People will miss the filler when they top up this robot. Please design what catches it, so that nothing runs down the tank.

Datum: the filler neck's axis and the top of its 78 mm flange. Above the flange the neck is plain for 45 mm, 70 mm in diameter; then come a relief and the cap's M70 × 3 thread, which ends 66 mm up. A float switch stands on a 30 mm boss 64 mm to the left and 18 mm behind the neck; the boss's top is 8 mm up, the switch's own is 15.2 mm up, where its lead leaves, and the joint between them must stay dry. The rear cover's inner face is 63.5 mm behind the neck, and the filler opening's lower edge is 23.3 mm up. Two hinge screws have their heads on that face, 7.6 mm across and 2.2 mm high, 28 mm to either side of the neck and 11.8 mm up. A shelf ends 40 mm ahead of the neck, but from 97 mm to the left outward only 10 mm ahead. The body's side frames are 165 mm away on either side.

The catch leaves by a silicone hose of 8 mm bore on the right, about 12 mm ahead of the neck. Disinfectants of all usual kinds; 200 a year.

This is an open box round the neck, 164 × 100 mm and 22 mm deep, with 2 mm walls. It fills the room between shelf and rear cover and ends just under the opening's edge. A sponge strip closes the last 2.5 mm to the cover, so what runs off the sill drops in. The strip is 6 mm high and lies along the rim, just above the hinge's screw heads, which clear the well by 0.3 mm. It holds about 0.2 litre while the hose drains it.

It pushes over the neck and rests on the flange. A hub 8 mm high holds an O-ring of 69 × 2 mm in a groove of 73.2 mm, which squeezes the cord by a fifth. The seal needs no glue, so the well can come off. Silicone grease helps the ring over the cap's thread.

A chimney as tall as the rim surrounds the float's boss. It keeps what stands in the well off that joint, and it stops the well turning on the neck. Left open, its 31 mm mouth would let a splash from above wet the joint and run down to the tank, so a 2 mm roof closes it. The lead leaves through a closed EPDM grommet in a 16 mm hole, pierced a little smaller than the lead and threaded on before the lead's connector. The roof's underside is 4.8 mm above the switch, and the grommet may reach 4 mm down into that room. On the left the roof runs into the well's wall, where a splash could flow off over the rim; a kerb 24 mm long and 4 mm high turns it back.

The outlet is a 9 mm barb with a 6 mm bore, set so low that the bore starts level with the floor and leaves hardly a puddle. The well is printed in polypropylene, with hub groove, chimney and side barb in one piece. PA12 would print to the same shape, but chlorine bleach, peroxide and peracetic acid attack it in time, so it doesn't suit all usual disinfectants. On polypropylene the sponge strip needs a primer to stick.

The part in build123d (millimetres):

```python
"""Spill well, printed in polypropylene. Pushed over the filler neck onto its flange; a chimney round the floats' boss keeps it from turning.
The origin is level with the flange's top, 124 mm ahead of the neck's axis; x points to the left, y to the rear."""

import math
from build123d import *

LEAD_IN = 0.5  # play round the floats' boss
UP, DOWN = (Align.CENTER, Align.CENTER, Align.MIN), (Align.CENTER, Align.CENTER, Align.MAX)
X = Vector(1, 0, 0)
BOSS_D = 30
FILLER_Y = 124
TANK_FLOAT = (64, 142)
FILLER_D = 70
BARB_D = 9
HOSE_ON = 14
SPILL = (164, 100, 22)
SPILL_Y = 135
SPILL_WALL = 2
SPILL_HUB_H = 8
LEAD_HOLE = 16  # for the grommet round the floats' lead
KERB = (24, 4)  # length and height, on the rim beside the chimney's roof
NECK_GROOVE_D = FILLER_D + 3.2
SPOUT = Plane((-SPILL[0] / 2, 112, BARB_D / 2 + 0.6), z_dir=-X)  # in the well's coordinates
HEAD_TOP = 1350
MAST_GROOVE_W = 2.65


def outline(corners, inset=0):
    """A face from corners (x, y) or (x, y, radius); counter-clockwise ones may be moved inward by inset."""
    spots = [Vector(*corner[:2]) for corner in corners]
    moved, radii = [], []
    for k, corner in enumerate(corners):
        come, go = (spots[k] - spots[k - 1]).normalized(), (spots[(k + 1) % len(spots)] - spots[k]).normalized()
        moved.append(spots[k] + Vector(-come.Y - go.Y, come.X + go.X) * (inset / (1 + come.dot(go))))
        radii.append(corner[2] - math.copysign(1, come.cross(go).Z) * inset if len(corner) > 2 else 0)
    face = Face(Wire.make_polygon(moved))
    for spot, radius in zip(moved, radii):
        if radius > 0:
            face = face.fillet_2d(radius, [face.vertices().sort_by_distance(spot)[0]])
    return face


def holes(d, places, plane=Plane.XY, depth=None):
    """Drills the part that is being built: through all, or to a depth under the plane."""
    with Locations(*[plane.location * Pos(*place) for place in places]):
        if depth:
            Cylinder(d / 2, depth, align=DOWN, mode=Mode.SUBTRACT)
        else:
            Hole(d / 2, depth=HEAD_TOP)


def pierce(d, planes, reach=12):
    """Drills a wall of the part that is being built along each plane's normal."""
    with Locations(*[plane.location for plane in planes]):
        Cylinder(d / 2, 2 * reach, mode=Mode.SUBTRACT)


def slab(length, width, radius, height, at=(0, 0, 0), plane=Plane.XY, mode=Mode.ADD):
    """A block with rounded upright corners, in the part that is being built."""
    face = outline([(a * length / 2, b * width / 2, radius) for a, b in ((-1, -1), (1, -1), (1, 1), (-1, 1))])
    extrude(plane.location * Pos(*at) * face, height, mode=mode)


length, width, height = SPILL
with BuildPart() as part:
    slab(length, width, 6, height, (0, SPILL_Y, 0))
    slab(length - 2 * SPILL_WALL, width - 2 * SPILL_WALL, 6 - SPILL_WALL, height, (0, SPILL_Y, SPILL_WALL), mode=Mode.SUBTRACT)
    with Locations((0, FILLER_Y)):
        Cylinder(NECK_GROOVE_D / 2 + SPILL_WALL, SPILL_HUB_H, align=UP)
    with Locations(TANK_FLOAT):
        Cylinder(BOSS_D / 2 + LEAD_IN + SPILL_WALL, height, align=UP)
    with Locations(SPOUT.location):
        Cylinder(BARB_D / 2, HOSE_ON + 1, align=UP)
    holes(FILLER_D + 0.6, [(0, FILLER_Y)])
    slab(SPILL_WALL, KERB[0], 0, KERB[1], ((length - SPILL_WALL) / 2, TANK_FLOAT[1], height))
    holes(BOSS_D + 2 * LEAD_IN, [TANK_FLOAT], Plane.XY.offset(height - SPILL_WALL), height)  # leaves the chimney's roof
    holes(LEAD_HOLE, [TANK_FLOAT])
    pierce(6, [SPOUT], HOSE_ON + 2)
    with Locations((0, FILLER_Y, (SPILL_HUB_H - MAST_GROOVE_W) / 2)):
        Cylinder(NECK_GROOVE_D / 2, MAST_GROOVE_W, align=UP, mode=Mode.SUBTRACT)

result = part.part
```
